A robot's power electronics should come out as one tray. Positions are (x, y) from the robot's centre. Room is x = ±97, y = −334 to −38. Four M4 posts carry it 10 mm above the floor, at (0, −312), (0, −180) and (±87, −53). On top go two motor drivers centred at (±52, −265), with M4 holes at ±30, ±60 from there, and four units with M4 holes 32 mm either side in x: contactor (52, −176), fuses (52, −131), minus terminal (−52, −186), converter (−52, −143). A control board centred at (0, −78) stands on six M3 posts at x = −75, −23 and 75, y = ±27 from its centre. The units weigh about 1.2 kg, the drivers get warm, and bumps reach 3 g. Nobody can reach underneath once it's in. 100 a year.

With no access from below, every thread has to be part of the plate. Clinch nuts go into sixteen 5.4 mm holes for the units and clinch posts into six 4.2 mm holes for the board, so everything is built up on the bench from above.

A flat 3 mm 5052 sheet suits this: thick enough to hold clinch parts, and it spreads the drivers' heat. At 3 g the units weigh only 1.2 × 9.81 × 3 = 35 N, so it needs no bends. It is laser cut and anodised black before the clinch parts go in.

The outline is 186 × 288 mm with 6 mm corners, which leaves 4 mm at each side for sliding it in and out. Four 5 mm holes take the screws into the floor posts.

The part in CadQuery (millimetres):

```python
"""Electronics plate."""

import cadquery as cq

SIDES = (-1, 1)  # left, right
PLATE_T, PLATE_HOLE = 3, 5
PLATE_FRONT, PLATE_BACK, PLATE_X = -332, -44, 93  # it slides out between the gear motors
PLATE_POSTS = [(0, -312), (0, -180), (-87, -53), (87, -53)]
EAR_X = 32
DRIVER_AT = (52, -265)
DRIVER_HOLE = (30, 60)
CONTACTOR_AT, FUSES_AT, MINUS_AT, CONVERTER_AT = (52, -176), (52, -131), (-52, -186), (-52, -143)
UNIT_SCREWS = [(s * DRIVER_AT[0] + a * DRIVER_HOLE[0], DRIVER_AT[1] + b * DRIVER_HOLE[1]) for s in SIDES for a in SIDES for b in SIDES]
UNIT_SCREWS += [(x + s * EAR_X, y) for x, y in (CONTACTOR_AT, FUSES_AT, MINUS_AT, CONVERTER_AT) for s in SIDES]
BOARD_AT = (0, -78)
BOARD_HOLES = [(x, s * 27) for x in (-75, -23, 75) for s in SIDES]
BOARD_POSTS = [(BOARD_AT[0] + x, BOARD_AT[1] + y) for x, y in BOARD_HOLES]
STANDOFF_D, CLINCH_HOLE = {3: 4.2, 4: 7.1}, 5.4

plate = (
    cq.Workplane("XY")
    .center(0, (PLATE_FRONT + PLATE_BACK) / 2)
    .rect(2 * PLATE_X, PLATE_BACK - PLATE_FRONT)
    .extrude(PLATE_T)
    .edges("|Z")
    .fillet(6)
)
top = cq.Workplane("XY", origin=(0, 0, PLATE_T))
for places, diameter in ((PLATE_POSTS, PLATE_HOLE), (UNIT_SCREWS, CLINCH_HOLE), (BOARD_POSTS, STANDOFF_D[3])):
    plate = plate.copyWorkplane(top).pushPoints(places).hole(diameter)

result = plate
```
